In the turning frame of a robot, a motor's pinion (module 2, 28 teeth, 20° pressure angle, 26 mm wide) drives this wheel, whose axis lies 140 mm from the pinion's. The wheel turns a reducer's hollow shaft, 104 mm outside and 72 mm inside, with six M6 threads on an 88 mm circle in its end face; a fixed tube of 68 mm passes through the middle of both. At peak it carries 140 N m, it runs in oil at up to 1,020 rpm, and the play between the teeth must stay under 0.15 mm. Yearly need: 1,500.

The centre distance sets the teeth: 2 × 140 / 2 - 28 = 112, a ratio of 4. I turn the blank from tempered 42CrMo4, grind the bore and hob the teeth last, true to it. No hardening follows, so nothing distorts. Both gears' teeth are thinned to give 0.12 mm of play.

At peak the tooth force is 140 N m / 0.112 m = 1,250 N. With 24 mm of width, bending is about 1,250 / (24 × 2 × 0.44) = 59 MPa. The pinion overlaps the wheel by 1 mm on each side.

A recess 104 mm wide and 4 mm deep centres the wheel on the shaft, so the screws only clamp. Six M6 at 15 kN hold 6 × 15,000 × 0.12 × 0.044 = 475 N m by friction. The 72 mm bore clears the fixed tube by 2 mm all round.

The part in CadQuery (millimetres):

```python
"""Axis 1 wheel."""

import math
import cadquery as cq

MODULE, BACKLASH = 2, 0.12
WHEEL_RECESS = 4
teeth, width, bore = 112, 24, 72
sun = 104
pcd, count, clear = 88, 6, 6.6  # on the hollow input shafts
edge = 0.5


def half_tooth(radius, pitch_r, thickness):
    """Half the angle that an involute tooth of 20 degrees spans at a radius."""
    involute = lambda angle: math.tan(angle) - angle
    base = pitch_r * math.cos(math.radians(20))
    return thickness / (2 * pitch_r) + involute(math.radians(20)) - involute(math.acos(min(base / radius, 1)))


def spur_wire(teeth):
    """The outline of a spur gear with a tooth on +x."""
    r = MODULE * teeth / 2
    root, tip, step = r - 1.25 * MODULE, r + MODULE, math.tau / teeth
    foot = max(r * math.cos(math.radians(20)), root + 0.35 * MODULE)
    flank = [(q, half_tooth(q, r, (math.pi * MODULE - BACKLASH) / 2)) for q in (foot, (foot + tip) / 2, tip)]
    toe = flank[0][1] + 0.2 * MODULE / root
    line, arc = cq.Edge.makeLine, cq.Edge.makeThreePointArc
    edges = []
    for k in range(teeth):
        at = lambda q, angle: cq.Vector(q * math.cos(k * step + angle), q * math.sin(k * step + angle), 0)
        up, down = [at(q, -a) for q, a in flank], [at(q, a) for q, a in flank[::-1]]
        edges += [line(at(root, -toe), up[0]), arc(*up), line(up[-1], down[0]), arc(*down),
                  line(down[-1], at(root, toe)), line(at(root, toe), at(root, step - toe))]
    return cq.Wire.assembleEdges(edges)


seat = width - WHEEL_RECESS
tip = MODULE * (teeth + 2) / 2

# The turned blank, with its end edges chamfered; its rim stands 1 mm clear of the teeth
blank = (
    cq.Workplane("XZ")
    .polyline([
        (tip - edge, 0), (tip + 1, edge + 1), (tip + 1, width - edge - 1), (tip - edge, width),
        (sun / 2 + edge, width), (sun / 2, width - edge), (sun / 2, seat),
        (bore / 2, seat), (bore / 2, edge), (bore / 2 + edge, 0),
    ])
    .close()
    .revolve(360, (0, 0, 0), (0, 1, 0))
)

bolt_holes = (
    cq.Workplane("XY")
    .polarArray(pcd / 2, 180 / count, 360, count)
    .circle(clear / 2)
    .extrude(seat)
)

result = (
    cq.Workplane("XY")
    .add(spur_wire(teeth))
    .toPending()
    .extrude(width)
    .intersect(blank)
    .cut(bolt_holes)
)
```
